We need the lower housing of a flat lab stirrer, 10,000 a year. Millimetres; heights from the bench, x and y from the rotor axis, rear +y.

- Feet: 3 high.
- Motor: 32 across, seated at 6, three M2.5 screws from below on radius 9.5, one at +y. Its 2.5 lead, at -y, must clear the spinning bell. A 44 disc turns above, underside at 19.
- Circuit board: underside 18.5, M3 screws at (±22, -50), (0, 40).
- Lid: bosses land at 16.5, 2.9 screws from below at (±37, -57), (±55, 0), (±27, 48). Its gasket is pressed at 22.35, in a groove 1.1 to 3.55 inside the seam's outline (disc R67.5, nose R83.5, flanks 59.2 off axis closing at 12°, corners R7, coves R18).
- Plug seal: 12.4 across, squeezed into a 12 hole in the rear wall, height 12.
- Surrounding frame: its front leans in 31°, R75.6 at bench level.

It carries 30 N and serves as ballast: 250 g or more.

The ballast decides the material. Floor and outer wall come to about 43 cm³, which is 290 g in zinc and only 60 g in plastic. Pressure die casting suits the many posts and the volume, and asks for draft and even walls: a 2 mm floor, and a wall 1.6 mm thick at the rim, which fits the gasket's groove.

A low ring, 32.4 mm inside, centres the motor. Round it a guard wall rises to 17.5 mm, 1.5 mm under the turning disc, and keeps the lead off the bell; a slot lets the lead out.

Six towers take the lid's bosses at 16.5 mm. They are counterbored from below, leaving 2 mm under each screw head. The three board posts are tapped M3 from above and cored from below, with solid metal left between, so they don't open the housing. The front slopes with the frame, and the plug hole widens outward so that its slide can draw.

The part in build123d (millimetres):

```python
"""Base."""

from math import cos, radians, sin, tan
from build123d import *

FLANK_ANGLE = 12
GLASS = (67.5, 83.5, 59.2, 3, 18)  # its top face
SEAM = (*GLASS[:3], 7, GLASS[4])  # where base, gasket and deck meet
HEIGHT = 30
GLASS_T, FILM_T, WALL, BASE_Z = 3, 0.3, 2, 3
GLASS_Z = HEIGHT - GLASS_T
DECK_Z = GLASS_Z - FILM_T
CEILING_Z = DECK_Z - WALL
FLOOR_Z = BASE_Z + WALL
CHIN_R, CHIN_ANGLE = 78.5, 31  # the undercut of the frame's nose: its outer radius at bench level, and its lean
FRAME_WALL = 2.5
GROOVE_H = 2.35
BASE_OUT = 1.5
BASE_IN = 3.1
TOWER_Z = 16.5
BASE_TOP_Z = CEILING_Z - GROOVE_H
TOWER_D = 10.2
COUNTERBORE_D = 6.6
CASE_SCREWS = [(side * x, y) for x, y in [(37, -57), (55, 0), (27, 48)] for side in (1, -1)]
GUARD_R, GUARD_Z, GUARD_T, SEAT_H, LEAD_SLOT = 21.5, 17.5, 1.5, 1.5, 4  # the walls that keep the lead off the rotor and centre the motor
MOTOR_Z = 6
MOTOR_D = 32
MOTOR_SCREWS = PolarLocations(9.5, 3, start_angle=90).local_locations
BOARD_Z = 18.5
BOARD_SCREWS = [(22, -50), (-22, -50), (0, 40)]
POST_D, POST_THREAD_L, POST_HOLE_L = 6.4, 7.5, 9.5
SOCKET_AXIS = 6.5
SOCKET_Y, SOCKET_Z = 63, BOARD_Z - SOCKET_AXIS
PORT_D = 12
UP = (Align.CENTER, Align.CENTER, Align.MIN)


def up(z):
    return Plane.XY.offset(z)


def down(z):
    return Plane((0, 0, z), x_dir=(-1, 0, 0), z_dir=(0, 0, -1))


def backward(y, z):
    return Plane((0, y, z), x_dir=(1, 0, 0), z_dir=(0, 1, 0))


def plan(outline, inset=0):
    disc, nose, flank, corner = (size - inset for size in outline[:4])
    half = flank / cos(radians(FLANK_ANGLE))
    with BuildSketch() as face:
        Circle(nose)
        Polygon((0, -flank / sin(radians(FLANK_ANGLE))), (half, 0), (-half, 0), align=None, mode=Mode.INTERSECT)
        with Locations(Rot(Z=-90)):
            Circle(disc)
        fillet(face.vertices().sort_by(Axis.Y)[2:4], outline[4] + inset)
        fillet(face.vertices().sort_by(Axis.Y)[:2], corner)
    return face.sketch


def drafted(plane, face, depth, angle):
    """A prism that narrows away from its plane."""
    with BuildPart() as prism:
        extrude(plane * face, depth)
        draft(prism.faces().filter_by(lambda side: abs(side.normal_at().Z) < 0.5), plane, angle)
    return prism.part


def chin(inset=0):
    """What the undercut of the nose takes away, from a face that lies inset behind the frame's outside."""
    foot, far = CHIN_R - inset / cos(radians(CHIN_ANGLE)), CHIN_R + HEIGHT
    with BuildPart() as ring:
        with BuildSketch(Plane.YZ):
            Polygon((foot, 0), (far, 0), (far, HEIGHT), (foot + HEIGHT * tan(radians(CHIN_ANGLE)), HEIGHT), align=None)
        revolve(axis=Axis.Z)
    return ring.part


def plug_hole(diameter, start):
    """A hole through a rear wall, on the socket's axis; it widens outward."""
    return backward(start, SOCKET_Z) * Cone(diameter / 2, diameter / 2 + 0.7, 20, align=UP, mode=Mode.PRIVATE)


def base_outside():
    with BuildPart() as body:
        add(drafted(down(BASE_TOP_Z), plan(SEAM, BASE_OUT), BASE_TOP_Z - BASE_Z, 1))
        add(chin(FRAME_WALL + 0.2), mode=Mode.SUBTRACT)
        fillet(body.edges().group_by(Axis.Z)[0], 1.5)
    return body.part


def base_walls():
    """The motor's pad, a low ring that centres the motor on it, and the guard round its bell; a slot lets out the lead."""
    with BuildPart() as walls:
        with BuildSketch(Plane.XZ):
            for radius, top in (MOTOR_D / 2 + 0.2, MOTOR_Z + SEAT_H), (GUARD_R, GUARD_Z):
                lean = (top - FLOOR_Z) * tan(radians(1.5))
                Polygon((radius - lean, FLOOR_Z), (radius + GUARD_T + lean, FLOOR_Z), (radius + GUARD_T, top), (radius, top), align=None)
        revolve(axis=Axis.Z)
        with BuildSketch(down(GUARD_Z)), Locations((0, -GUARD_R)):
            Rectangle(LEAD_SLOT, MOTOR_D / 2)
        extrude(amount=GUARD_Z - MOTOR_Z, taper=2, mode=Mode.SUBTRACT)
        with Locations(up(FLOOR_Z)):
            Cylinder(MOTOR_D / 2 + GUARD_T / 2, MOTOR_Z - FLOOR_Z, align=UP)
    return walls.part


def base_room():
    """The inside, less the motor's seat and guard, the towers of the case screws and the board's posts."""
    with BuildPart() as room:
        add(drafted(down(BASE_TOP_Z), plan(SEAM, BASE_IN), BASE_TOP_Z - FLOOR_Z, 1.5))
        add(chin(FRAME_WALL + 0.2 + WALL), mode=Mode.SUBTRACT)
        add(base_walls(), mode=Mode.SUBTRACT)
        with Locations(up(FLOOR_Z)):
            with Locations(CASE_SCREWS):
                Cone(TOWER_D / 2 + 0.4, TOWER_D / 2, TOWER_Z - FLOOR_Z, align=UP, mode=Mode.SUBTRACT)
            with Locations(BOARD_SCREWS):
                Cone(POST_D / 2 + 0.4, POST_D / 2, BOARD_Z - FLOOR_Z, align=UP, mode=Mode.SUBTRACT)
        fillet(room.edges().group_by(Axis.Z)[0], 0.8)
    return room.part


def base_pockets():
    """Room for the screws that go in from below, and cores under the board's posts."""
    with BuildPart() as cuts:
        with Locations(up(BASE_Z)):
            Cone(MOTOR_D / 2 - 1, MOTOR_D / 2 - 2, MOTOR_Z - FLOOR_Z, align=UP)
            with Locations(BOARD_SCREWS):
                Cone(2.2, 2, 3, align=UP)
            with Locations(CASE_SCREWS):
                Cone(COUNTERBORE_D / 2 + 0.4, COUNTERBORE_D / 2, TOWER_Z - WALL - BASE_Z, align=UP)
            fillet([edge for edge in cuts.edges().filter_by(GeomType.CIRCLE) if edge.center().Z > BASE_Z + 1], 0.4)
            with Locations(CASE_SCREWS):
                Cone(4.6 / 2, 3.4 / 2, TOWER_Z - BASE_Z, align=UP)
            with Locations(MOTOR_SCREWS):
                Cone(3.3 / 2, 2.9 / 2, MOTOR_Z - BASE_Z, align=UP)
    return cuts.part


def base_plug_hole():
    return plug_hole(PORT_D, SOCKET_Y)


# Of zinc, as ballast
with BuildPart() as base:
    add(base_outside())
    for room in base_room(), base_pockets(), base_plug_hole():
        add(room, mode=Mode.SUBTRACT)
    with Locations([(x, y, BOARD_Z) for x, y in BOARD_SCREWS]):
        Hole(3 / 2, POST_THREAD_L)  # M3
        Hole(2.5 / 2, POST_HOLE_L)

result = base.part
```
